The wiring bay at the rear of a mains hour meter needs a cover that leaves only its own fixing screw touchable, with at least 6 mm of surface path to live metal. From the meter's axis and rear plane, the bay lies beyond x = 13 and reaches z = 16.6; the body to be completed is a 50.4 mm round with flats 44.8 mm apart at z = 34.5, tapering 0.5° a side rearward, and a close clamp slides over it. A 4.8 mm boss for a 2.2 x 9.5 tapping screw ends at (17.3, 0, 7.5), and M3 terminal screws with 7 mm square washers stand at y = ±9, z = 10.5, between x = 14.1 and 17.3, taking wires up to 2.5 mm² from the rear on either side of each screw; plastic is to be V-0, for -10 to 50 °C and 100,000 covers a year.

The clamp has to slide over the cover, so its outside simply continues the body's round, flats and taper. It is moulded in V-0 ABS with 1.3 mm walls, but is solid for 2.4 mm between the sleeve's bore and the outer flat. The flat will sink a little there, which does not hinder the clamp.

The fixing screw sits in a well open to the side, its head seat 6 mm in from the rear. The well's wall also parts the two wires. Beyond the 1.5 mm seat a sleeve runs 3.5 mm up round the boss. It centres the cover, and it makes the path from screw to washer 1.2 mm across the boss's end, 3.5 mm along the sleeve and 3.7 mm beyond: 8.4 mm. Without the sleeve only 4.9 mm of this would remain.

Each wire entry is 8.4 mm wide and 4.0 mm deep, so a wire can pass on either side of its terminal screw. The edge stops at least 0.3 mm short of the bay's walls, so that the cover seats on the boss.

CAD program (CadQuery, mm):

```python
"""Terminal cover."""

import cadquery as cq

DRAFT = 0.5
WALL = 1.5
PLAY = 0.2
PANEL_Z = 34.5
BEZEL = 48
BODY_D, BODY_FLATS = 50.4, 44.8
BAY_X, BAY_Z, SEAM = 13, 16.6, 0.3  # the terminal bay, under its cover
TERMINAL_X = BAY_X + 0.1
TERMINAL_Y = 9
TERMINAL_T = 1
TERMINAL_W = 7
TERMINAL_FACE = TERMINAL_X + TERMINAL_T
COVER_SCREW_X, BOSS_D, BOSS_Z, SLEEVE_H, COVER_T = 17.3, 4.8, 7.5, 3.5, 1.3


def tapered(sketch, start, end, angle=DRAFT):
    """A prism that has the sketch's size at the height start and narrows toward end."""
    prism = sketch.extrude(abs(end - start), taper=angle)
    if end < start:
        prism = prism.mirror("XY")
    return prism.translate((0, 0, start))


def post(at, d, start, end):
    """A round boss with draft."""
    return tapered(cq.Workplane("XY").center(*at).circle(d / 2), start, end)


def rib(at, x_size, y_size, start, end):
    """A flat rib with draft."""
    return tapered(cq.Workplane("XY").center(*at).rect(x_size, y_size), start, end)


def flatted(d, flats):
    s = cq.Sketch().circle(d / 2).rect(flats, flats, mode="i").vertices().fillet(1.5)
    return cq.Workplane("XY").placeSketch(s)


def cup(d, flats, top, bottom, r):
    """The body's shape, a round with four flats, with draft and a rounded lower edge."""
    return tapered(flatted(d, flats), top, bottom).faces("<Z").edges().fillet(r)


def cover_room():
    return cup(BODY_D - 2 * COVER_T, BODY_FLATS - 2 * COVER_T, PANEL_Z, COVER_T, 0.4)


def cover_well(grow=0, top=BOSS_Z - WALL):
    """The well for the cover's screw, open to +x; its wall parts the two wires."""
    width = BOSS_D + 2 * grow
    length = 2 * (BEZEL / 2 - COVER_SCREW_X) + width
    return tapered(cq.Workplane("XY").center(BEZEL / 2, 0).slot2D(length, width), 0, top)


# Wire entries, wide enough for a wire on either side of the screw
wire_entries = (
    cq.Workplane("XY")
    .pushPoints([(TERMINAL_FACE - 1, -TERMINAL_Y), (TERMINAL_FACE - 1, TERMINAL_Y)])
    .box(8.6, TERMINAL_W + 1.4, COVER_T, centered=(True, True, False))
    .edges("|Z")
    .fillet(1.8)
)

screw_hole = cq.Workplane("XY", origin=(COVER_SCREW_X, 0, BOSS_Z)).circle(1.25).extrude(-WALL)

result = (
    cup(BODY_D, BODY_FLATS, PANEL_Z, 0, 0.4)
    .cut(cover_room().cut(cover_well(COVER_T, BOSS_Z + SLEEVE_H)))
    # The screw's well, and a sleeve over the housing's boss, which centres the cover and keeps the screw 8 from live parts
    .cut(cover_well())
    .cut(post((COVER_SCREW_X, 0), BOSS_D + PLAY, BOSS_Z + SLEEVE_H, BOSS_Z))
    .cut(screw_hole)
    .intersect(rib((BAY_X + SEAM + BEZEL / 2, 0), BEZEL, BEZEL, BAY_Z - SEAM, 0))
    .cut(wire_entries)
)
```
